- Front half of the shell of a robot's head, silver, between the face plate and the rear shell.
- Datum: tilt axis at the head's middle, y to the rear, z up; mm.
- Face plate: meets it at y = −106, 248 wide, z = −91 to 132. Four 6 mm bosses at (±105, 99) and (±76, −70) reach back to y = −103, where a flat metal carrier is screwed to them.
- Passing through its front: a display 229 × 149 centred at z = 18; plugs and screws at |x| < 66, z = 97 to 114, and |x| < 35, z = −78 to −70.
- Rear shell: meets it at y = 8, 274 wide, z = ±134. Its tongue is 2 long and lies 1.4 to 2.6 under the skin.
- Neck: a 38 mm post, top at z = −112, in a dish of radius 137 about the axis, with its rim at z = −114. The head tilts 10° down and 25° up; the shell stops the downward tilt, at about 16 N.
- 2,000 a year.

The shell grows from 248 mm wide at the face to 274 mm at the seam. That gives natural draft, so it is moulded in ABS with the draw along y, and then painted.

The walls are 2.8 mm, measured square to the draw; where the underside slopes up to the face, that leaves a wall 2.4 mm thick. The front wall is 3 mm, exactly what lies between face plate and carrier. The face plate's bosses pass it in 6.4 mm holes, and the carrier's screws trap the wall between the two, so the shell needs no screws of its own there.

The display's opening is 231.6 × 151.6 mm, 1.3 mm clear all round. It runs into two smaller openings above and below, 140 × 34 and 78 × 26 mm, which let the plugs and screws through.

At the seam a rebate 2.3 mm deep leaves an outer lip of 1.2 mm over the rear shell's tongue, so light and dust find no straight gap.

Behind y = −98 the underside curves about the tilt axis to stay inside the neck's dish. Ahead of that it reaches up to 140 mm from the axis, more than the dish's radius, but passes above the rim: by just over 1 mm at 10° down, and by only 0.1 mm at 12°. A slot at least 42 mm wide leaves 2 mm on each side of the post. It starts at y = −46, and its end meets the post at about 12° of downward tilt. That is too late: moulding tolerance and paint can use up the 0.1 mm, and the underside then strikes the rim first. The slot must start at y = −44, so that the post stops the head at about 11°, with about 0.6 mm left at the rim.

The model, in build123d:

```python
"""Head front."""

import functools
from bisect import bisect
from build123d import *

WALL = 3
BOSS = 6
HEAD = [(-106, 124, 132, -91, 30, 17, 1.5, 10, 26), (-90, 128, 132.3, -100.5, 29.5, 19, 3, 15, 28), (-65, 132.5, 132.7, -115.5, 29, 23, 5.5, 21, 30),
        (-35, 135.5, 133.2, -128.5, 28.5, 27, 7.5, 26, 30), (-10, 136.6, 133.7, -133.2, 28.2, 28, 8.2, 29, 30), (8, 137, 134, -134, 28, 28, 8.5, 30, 30)]
HEAD_WALL = 2.8
FACE_BACK, HEAD_SEAM = HEAD[0][0], HEAD[-1][0]
SCREEN_Z = 18
DISPLAY = (229, 149, 5)
BROW_Z = 110
CHIN_DOT_Z = -74
FACE_SCREWS = [(s * x, z) for x, z in ((105, 99), (76, -70)) for s in (1, -1)]
NECK_SLOT = (21, -46, 78)  # half width, front and rear end; the ends meet the neck's tower and stop the tilt
Y = Vector(0, 1, 0)


def across_y(y):
    """The upright plane at y, with x to the right and z up; it faces the front."""
    return Plane.XZ.offset(-y)


def between(rows, x):
    """The row at x, on curves that pass through the given rows and never overshoot them."""
    rates = [[(q - p) / (b[0] - a[0]) for p, q in zip(a, b)] for a, b in zip(rows, rows[1:])]
    slopes = [rates[0], *([2 * p * q / (p + q) if p * q > 0 else 0 for p, q in zip(a, b)] for a, b in zip(rates, rates[1:])), rates[-1]]
    k = min(max(bisect([row[0] for row in rows], x) - 1, 0), len(rows) - 2)
    h = rows[k + 1][0] - rows[k][0]
    t = (x - rows[k][0]) / h
    return [(1 + 2 * t) * (1 - t) ** 2 * a + t * (1 - t) ** 2 * h * p + t * t * (3 - 2 * t) * b + t * t * (t - 1) * h * q
            for a, b, p, q in zip(rows[k], rows[k + 1], slopes[k], slopes[k + 1])][1:]


def head_outline(row, inset=0):
    """A section of the head, seen from the front."""
    _, half, top, bottom, brow, chin, bulge, upper, lower = row
    half, top, bottom = half - inset, top - inset, bottom + inset
    x, high, low = half - bulge, top - brow, bottom + chin
    with BuildSketch() as outline:
        with BuildLine():
            ThreePointArc((-x, high), (0, top), (x, high))
            ThreePointArc((x, high), (half, (high + low) / 2), (x, low))
            ThreePointArc((x, low), (0, bottom), (-x, low))
            ThreePointArc((-x, low), (-half, (high + low) / 2), (-x, high))
        make_face()
        fillet(outline.vertices().filter_by(lambda v: v.Y > 0), upper - inset)
        fillet(outline.vertices().filter_by(lambda v: v.Y < 0), lower - inset)
    return outline.face()


@functools.cache
def head_front(inset=0, past=0):
    rows = [*HEAD[:-1], (HEAD_SEAM + past, *HEAD[-1][1:])]
    rows[0] = (FACE_BACK + inset * WALL / HEAD_WALL, *between(HEAD, FACE_BACK + inset * WALL / HEAD_WALL))
    return Solid.make_loft([across_y(row[0]) * head_outline(row, inset).outer_wire() for row in rows])


def neck_slot(grow=0):
    half, front, rear = NECK_SLOT[0] + grow, NECK_SLOT[1] - grow, NECK_SLOT[2] + grow
    with BuildPart() as slot:
        with BuildSketch(Plane.XY.offset(-95)):
            Polygon((half, front), (half + 1, HEAD_SEAM), (half, rear), (-half, rear), (-half - 1, HEAD_SEAM), (-half, front), align=None)
            fillet(vertices().filter_by(lambda v: abs(v.Y - HEAD_SEAM) > 1), 5 + grow)
        extrude(amount=-70)
    return slot.part


def head_lap(outer, inner, length):
    """The tongue at the head's seam, or its rebate."""
    return Solid.extrude(across_y(HEAD_SEAM + 1) * (head_outline(HEAD[-1], outer) - head_outline(HEAD[-1], inner)).face(), -Y * (length + 1))


with BuildPart() as shell:
    add(head_front())
    add(head_front(HEAD_WALL, 1), mode=Mode.SUBTRACT)
    add([head_lap(1.2, 6, 2.3), neck_slot()], mode=Mode.SUBTRACT)
    with BuildSketch(across_y(FACE_BACK)):  # openings for the display and the face's boards
        with Locations((0, SCREEN_Z)):
            RectangleRounded(DISPLAY[0] + 2.6, DISPLAY[1] + 2.6, 2)
        with Locations((0, BROW_Z - 8)):
            RectangleRounded(140, 34, 4)
        with Locations((0, CHIN_DOT_Z + 6)):
            RectangleRounded(78, 26, 4)
        with Locations(FACE_SCREWS):
            Circle(BOSS / 2 + 0.2)
    extrude(amount=WALL + 0.2, both=True, mode=Mode.SUBTRACT)

result = shell.part
```
